Please design the window of a small powder chamber, through which a dentist sees how much bicarbonate is left.

Datum: the plane 2.5 mm above the bowl's rim, z upwards. An O-ring, 40 mm bore and 3 mm cord, lies on the rim and must be held at exactly 2.5 mm, so your seat on it is at z 0. The rim is flat from 38.5 to 44.2 mm diameter. The cap ring surrounds you with a 44.5 mm bore. It clamps you from above through a gasket whose underside is at z 2, and opens to 37.6 mm from z 2.45 to 7. Above that there is free room.

Add at least 9 cm³ to the chamber above the rim. Pressure is 0.5 MPa, 0.75 on test. It must stand repeated steam at 135 °C. We need 3,000 a year, and one simple mould is allowed.

PPSU is translucent and stands repeated steam at 135 °C, where polycarbonate would degrade. Injection moulding gives a smooth window without polishing each one.

A 2 mm flange, 44.2 mm across, is clamped between gasket and O-ring. Below it a lip reaches down 2.5 mm and lands on the bowl's rim. It sets the O-ring's squeeze at 17% however hard the cap is turned, and keeps powder off the rubber.

The body is 37 mm across and rises to a crown at z 13.2, for about 10 cm³ inside. The crown's mean radius is about 29.4 mm, so at 0.75 MPa it sees 0.75 × 29.4 / (2 × 2) = 5.5 MPa.

The wall is about 2 mm, or 1.5 mm at the lip, with 1° of draft on the sides and rounded corners. The gate lies on a flat cut 0.4 mm into the flange's rim. Its scar has 0.55 mm of room in the ring, and the flat stops 0.2 mm outside the O-ring's crest.

CAD program (FreeCAD, mm):

```python
"""Dome."""

from math import hypot, radians, sqrt, tan

import FreeCAD as App
import Part
from FreeCAD import Vector

RIM = 8.5
CAP_SQUEEZED = 2.5
CAP_TOP = 18
DOME_D, DOME_TOP = 37, 24.2
DOME_WALL, FLANGE_D, DRAFT = 2, 44.2, 1
GATE_FLAT = 0.4  # a flat on the flange's rim keeps the gate's scar off the ring; it stops outside the O-ring's crest
LIP_D, LIP_BORE = 39.6, 36.6  # the dome's lip lands on the bowl's rim: it limits the squeeze and keeps powder off the O-ring
DOME_AT = RIM + CAP_SQUEEZED


def turn(rows, crown):
    """Revolves the outline about z; an arc of radius crown, bulging outwards, ends it on the axis."""
    points = [Vector(d / 2, 0, z) for d, z in rows]
    start, end = points[-2:]
    chord = hypot(end.x - start.x, end.z - start.z)
    sagitta = crown - sqrt(crown**2 - (chord / 2) ** 2)
    middle = Vector(
        (start.x + end.x) / 2 + sagitta * (end.z - start.z) / chord,
        0,
        (start.z + end.z) / 2 + sagitta * (start.x - end.x) / chord,
    )
    edges = Part.makePolygon(points[:-1]).Edges
    edges.append(Part.Arc(start, middle, end).toShape())
    edges += Part.makePolygon([end, Vector(0, 0, points[0].z), points[0]]).Edges
    return Part.Face(Part.Wire(edges)).revolve(Vector(0, 0, 0), Vector(0, 0, 1), 360)


def circles(shape):
    """The full circles among the shape's edges."""
    return [
        e for e in shape.Edges
        if not e.Degenerated and e.isClosed() and isinstance(e.Curve, Part.Circle)
    ]


eaves, top = CAP_TOP - DOME_AT, DOME_TOP - DOME_AT
eaves_d = DOME_D - 2 * (eaves - DOME_WALL) * tan(radians(DRAFT))
crown = ((eaves_d / 2) ** 2 + (top - eaves) ** 2) / (2 * (top - eaves))

dome = turn(
    [(LIP_D - 0.1, -CAP_SQUEEZED), (LIP_D, 0), (FLANGE_D, 0), (FLANGE_D - 0.1, DOME_WALL), (DOME_D, DOME_WALL), (eaves_d, eaves), (0, top)],
    crown,
)
bore = turn(
    [(LIP_BORE + 0.1, -CAP_SQUEEZED), (LIP_BORE, 0), (DOME_D - 2 * DOME_WALL, 0), (eaves_d - 2 * DOME_WALL, eaves - 1), (0, top - DOME_WALL)],
    crown - DOME_WALL,
)
dome = dome.cut(bore)

# the eaves, outside and inside
dome = dome.makeFillet(1.5, [e for e in circles(dome) if e.CenterOfMass.z > DOME_WALL + 1])

# the dome's foot on the flange, and both roots of the lip
dome = dome.makeFillet(
    0.5,
    [
        e for e in circles(dome)
        if -0.1 < e.CenterOfMass.z < DOME_WALL + 0.1
        and LIP_BORE / 2 - 0.1 < e.Curve.Radius < LIP_D / 2 + 0.1
    ],
)

gate = Part.makeBox(
    5, FLANGE_D, FLANGE_D,
    Vector(FLANGE_D / 2 - GATE_FLAT, -FLANGE_D / 2, -FLANGE_D / 2),
)
result = dome.cut(gate)
Part.show(result)
```
